- Last pinion of a servo's gear train: it drives the output gear and carries the wheel that turns it.
- All heights from the thrust face under it; a bronze bush closes the space above at 8.3 mm.
- Runs on a fixed, hardened 1.5 mm pin.
- Output gear: 32 teeth, module 0.5, no profile shift, 20°, at 11.2 mm centres and 32:12; teeth from 0.2 to 4.6 mm.
- Its wheel: 5 mm bore, 2.8 mm thick, 15.1 mm across, underside at 5.2 mm. The wheel must stay clear of a second bush, also at 8.3 mm, that overhangs its rim.
- 0.40 N m at stall, both directions. Greased for life.
- 40,000 a year.

This pinion has the heaviest mesh in the train: 0.40 N m on a pitch radius of about 3.05 mm is some 130 N before losses. It also slides on a thin steel pin, so it is phosphor bronze, which runs well on hardened steel and is stronger than the usual brass.

Twelve teeth, shifted out by 0.4 modules, bring the centres to 11.2 mm and leave 1.8 mm of metal between root and bore. The toothed length is 5.1 mm, so the gear's 4.4 mm face stays covered.

The seat for the wheel is 5.02 mm across, just under the 5.15 mm root, so the hob can run out over it. It is knurled to carry the torque; the model draws it plain, at the size over the ridges. It is 3 mm long for a 2.8 mm wheel: the extra 0.2 mm stands proud and takes the thrust at the bush, which keeps the wheel's rim off the second bush.

The model, in CadQuery:

```python
"""Third pinion. z = 0 is its own underside, which at mid-float lies 0.1 mm above the thrust face."""

from math import acos, cos, pi, radians, sin, tan
import cadquery as cq

FINE_LEAD_IN = 0.2
STAGES = [(0.3, 10, 51, 0.1), (0.3, 10, 52, -0.4), (0.4, 10, 36, -0.15), (0.5, 12, 32, 0)]
PINION_SHIFT = 0.4
PINIONS = [(module, pinion, PINION_SHIFT) for module, pinion, wheel, shift in STAGES]
BACKLASH = 0.02  # off each tooth
THIRD_PRESS = 0.02
PIN_BORE = 1.55
THIRD_SEAT = 5
THIRD_PINION_FACE = 5.1
THIRD_SEAT_L = 3  # stands proud of the wheel as its thrust face, so that the wheel's teeth pass under the second bush


def tip_d(gear):
    module, teeth, shift = gear
    return module * (teeth + 2 + 2 * shift)


def toothed(gear):
    """The outline of a 20 degree involute gear, with a tooth on +x."""
    module, teeth, shift = gear
    pressure = radians(20)
    pitch_r = module * teeth / 2
    base_r = pitch_r * cos(pressure)
    root_r, tip_r = tip_d(gear) / 2 - 2.25 * module, tip_d(gear) / 2
    thickness = module * (pi / 2 + 2 * shift * tan(pressure)) - BACKLASH

    def polar(r, angle):
        return r * cos(angle), r * sin(angle)

    def flank(r, tooth, side):
        roll = acos(min(base_r / r, 1))
        angle = 2 * pi * tooth / teeth + side * (thickness / 2 / pitch_r + tan(pressure) - pressure - tan(roll) + roll)
        return polar(r, angle)

    start_r = max(root_r, base_r)
    radii = [start_r + (tip_r - start_r) * k / 4 for k in range(5)]
    outline = cq.Workplane("XY").moveTo(*flank(root_r, 0, -1))
    for tooth in range(teeth):
        if root_r < start_r:
            outline = outline.lineTo(*flank(start_r, tooth, -1))
        outline = (
            outline.spline([flank(r, tooth, -1) for r in radii[1:]], includeCurrent=True)
            .threePointArc(polar(tip_r, 2 * pi * tooth / teeth), flank(tip_r, tooth, 1))
            .spline([flank(r, tooth, 1) for r in reversed(radii[:-1])], includeCurrent=True)
        )
        if root_r < start_r:
            outline = outline.lineTo(*flank(root_r, tooth, 1))
        outline = outline.threePointArc(
            polar(root_r, 2 * pi * (tooth + 0.5) / teeth), flank(root_r, tooth + 1, -1)
        )
    return outline.close()


def half_section(points):
    """A half section from (diameter, z) corners, to be revolved about z."""
    return cq.Workplane("XZ").polyline([(d / 2, z) for d, z in points]).close()


gear = PINIONS[3]
face = THIRD_PINION_FACE
seat = THIRD_SEAT + THIRD_PRESS
seat_l = THIRD_SEAT_L

top = face + seat_l
shoulder = half_section(
    [(0, face), (seat, face), (seat, top - FINE_LEAD_IN), (seat - FINE_LEAD_IN, top), (0, top)]
).revolve(360, (0, 0, 0), (0, 1, 0))

result = (
    toothed(gear)
    .extrude(face)
    .union(shoulder)
    .faces("<Z")
    .workplane(origin=(0, 0, 0))
    .cskHole(PIN_BORE, PIN_BORE + 2 * FINE_LEAD_IN, 90)
)
```
